Plate that joins a robot arm to its welded stand. Datum: the swing axis.

- Above: a cast base, 830 mm square, on four soles, each between 208 and 415 mm from the axis in x and in y. Eight M24 bolts at (±380, ±300) and (±300, ±380) reach 24 mm below the soles. Two 20 mm pins stand at (350, 350) and (-350, -350).
- Below: a square of steel tubes, 80 mm wide, with middle lines at ±400. Welding leaves their tops uneven.
- Load: 25 kN m of tilt and 27 kN m of twist in an emergency stop.
- The soles must meet one flat plane.
- Water inside the hollow base must run off; an earth lead ends near (-405, -180).
- 500 a year.

The bolts stand right above the tubes, where no nut can be reached, so the plate itself must hold the threads. I make it of 30 mm S235, flame-cut to 860 mm square. That leaves 10 mm of tube outside its edge for the weld.

Welding will pull it out of flat. Four seats of 230 mm, open to the plate's edges, are therefore milled in one plane afterwards, 2 mm deep, and the threads and pin holes are cut in the same state. The remaining 28 mm takes the bolts' 24 mm and keeps their ends 4 mm off the tubes.

The arm swings, so the tilt can point straight at a bolt, 0.484 m from the axis. 25 kN m then pulls that bolt with 25 × 0.484 / 0.938 = 13 kN, which is little for M24.

The two pin holes are reamed to 20 mm. Four holes of 9 mm at (±170, ±120) let water out between the tubes, and an M6 thread takes the earth lead.

CAD program (CadQuery, mm):

```python
"""Table top."""

import cadquery as cq

FIXTURE_HOLE = 9  # diameter of the plate's four plain holes
BASE_BOLTS = [(sx * x, sy * y) for x, y in ((380, 300), (300, 380)) for sx in (1, -1) for sy in (1, -1)]
BASE_PINS = [(350, 350), (-350, -350)]
BASE_PIN = 20
TABLE_WIDTH = 880
TABLE_PLATE = 28
TABLE_FACING = 2

BASE_FIXTURE = [(sx * 170, sy * 120) for sx in (1, -1) for sy in (1, -1)]
TABLE_FACE, TABLE_EARTH = TABLE_PLATE + TABLE_FACING, (-405, -180)

# earth: M6, 14 deep, in a 5 mm drilling
earth = (
    cq.Workplane("XZ")
    .polyline([(0, -17.5), (2.5, -16), (2.5, -14), (3, -14), (3, 0.5), (0, 0.5)])
    .close()
    .revolve(360, (0, 0, 0), (0, 1, 0))
    .translate((*TABLE_EARTH, TABLE_FACE))
)

# seats of the base
pads = (
    cq.Workplane("XY", origin=(0, 0, TABLE_PLATE))
    .rarray(640, 640, 2, 2)
    .rect(240, 240)
    .extrude(TABLE_FACING + 4)
    .edges("|Z")
    .fillet(9)
)

result = (
    cq.Workplane("XY")
    .box(TABLE_WIDTH - 20, TABLE_WIDTH - 20, TABLE_FACE, centered=(True, True, False))
    .edges("|Z")
    .fillet(20)
    .cut(pads)
    .cut(earth)
    .copyWorkplane(cq.Workplane("XY", origin=(0, 0, TABLE_FACE)))
    .pushPoints(BASE_FIXTURE)
    .hole(FIXTURE_HOLE)  # they also drain the base
    .pushPoints(BASE_BOLTS)
    .hole(24)  # a bolt ends 4 above the beam
    .pushPoints(BASE_PINS)
    .hole(BASE_PIN)
)
```
